Vapour leaves a car's suction accumulator through this pipe, brazed at both ends between aluminium neighbours. From the dome's top centre, and seen from the front, its 19.2 mm port lies 27 mm left and 3 back; the connector's 19.2 mm seat ends 223 up, 59 right and 15.5 back, facing down, and needs a straight 38 mm below its lower face, at 217 up, for a lug; a coupling 40 mm across must come down to 90 mm up, along a line that leaves the axis 22 mm up and leans 8° to the left and back; and inside, a 15 mm suction tube with a liquid-filled bend joins the lower end, past a skirted baffle 27 to 50 mm down. That liquid must not siphon over at rest, the passage must be 110 mm², proof is 25 bar, a 100 N push may act 233 mm up, and 50,000 are made yearly.

A 19 × 1.9 mm tube fits both seats, and its 15.2 mm bore takes the suction tube with a 0.1 mm brazing gap. The push bends it at the dome with 23,300 N·mm / 398 mm³ = 59 MPa.

The straight line to the connector would cross the coupling's way. Three bends therefore take the pipe back behind it and round to the connector, leaving a way 46 mm across, so the coupling passes with 3 mm to spare. All have a 42 mm radius, so one tool makes them; their outside stretches by 23 %, which 6063 bears when bent soft. It is aged afterwards. About 37 mm stays straight before the connector, which misses the 38 mm. The lug's last 1.4 mm lies on the start of the bend, which is only 0.02 mm off the line there, so the lug still seats. To meet the need, the last bend's corner must come 3 mm down (CREST_X = −150); that leaves 38.8 mm straight and the coupling's way as wide.

The lower end reaches 72 mm below the dome's top, past the baffle's skirt, so the suction tube's joint can be seen and brazed from below. A 1.5 mm hole, 36 mm down on the side toward the axis, lies in the vapour under the baffle. It evens out the pressure, which stops the siphon.

The model, in FreeCAD:

```python
"""Outlet pipe. The origin is the dome's top centre; seen from the front, x points down, y right and z toward the viewer."""

import math

import FreeCAD as App
import Part
from FreeCAD import Vector

PIPE_D = 19
PIPE_R = 42  # the tightest bend that the soft tube bears
PIPE_WALL = 1.9
OUTLET_DEPTH = 72
OUTLET_OFFSET, OUTLET_CLOCK, OUTLET_NECK = 27, 6, 31
DIP, CREST_X, FACE_X = (-111.5, -27.5, -53.5), -153, -233  # the dip lies so far back that the coupling's cage passes it
END_Y, END_Z = 59, -15.5
BLOCK_T = 16
SEAT_L = 6
SIPHON_HOLE = 1.5
SIPHON_AT = 36
OUTLET_WAY = Vector(0, -math.cos(math.radians(OUTLET_CLOCK)), -math.sin(math.radians(OUTLET_CLOCK)))
SIPHON = OUTLET_WAY * OUTLET_OFFSET + Vector(SIPHON_AT, 0, 0)
OUTLET_PATH = [
    *(OUTLET_WAY * OUTLET_OFFSET + Vector(x, 0, 0) for x in (OUTLET_DEPTH, -OUTLET_NECK)),
    Vector(*DIP),
    Vector(CREST_X, END_Y, END_Z),
    Vector(FACE_X + BLOCK_T - SEAT_L, END_Y, END_Z),
]


def pipe(corners):
    """A tube bent round the corners of its centre line."""
    edges = []
    start = corners[0]
    for before, corner, after in zip(corners, corners[1:], corners[2:]):
        back = (before - corner).normalize()
        ahead = (after - corner).normalize()
        half = back.getAngle(ahead) / 2
        reach = PIPE_R / math.tan(half)
        bend_start = corner + back * reach
        bend_mid = corner + (back + ahead).normalize() * (PIPE_R / math.sin(half) - PIPE_R)
        bend_end = corner + ahead * reach
        edges.append(Part.makeLine(start, bend_start))
        edges.append(Part.Arc(bend_start, bend_mid, bend_end).toShape())
        start = bend_end
    edges.append(Part.makeLine(start, corners[-1]))
    path = Part.Wire(edges)

    outer, inner = (
        path.makePipeShell([Part.Wire(Part.makeCircle(radius, corners[0], Vector(-1, 0, 0)))], True, False)
        for radius in (PIPE_D / 2, PIPE_D / 2 - PIPE_WALL)
    )
    return outer.cut(inner)


# the siphon hole runs from the centre line out through one wall
siphon_hole = Part.makeCylinder(SIPHON_HOLE / 2, PIPE_D, SIPHON, OUTLET_WAY * -1)

result = pipe(OUTLET_PATH).cut(siphon_hole)
Part.show(result)
```
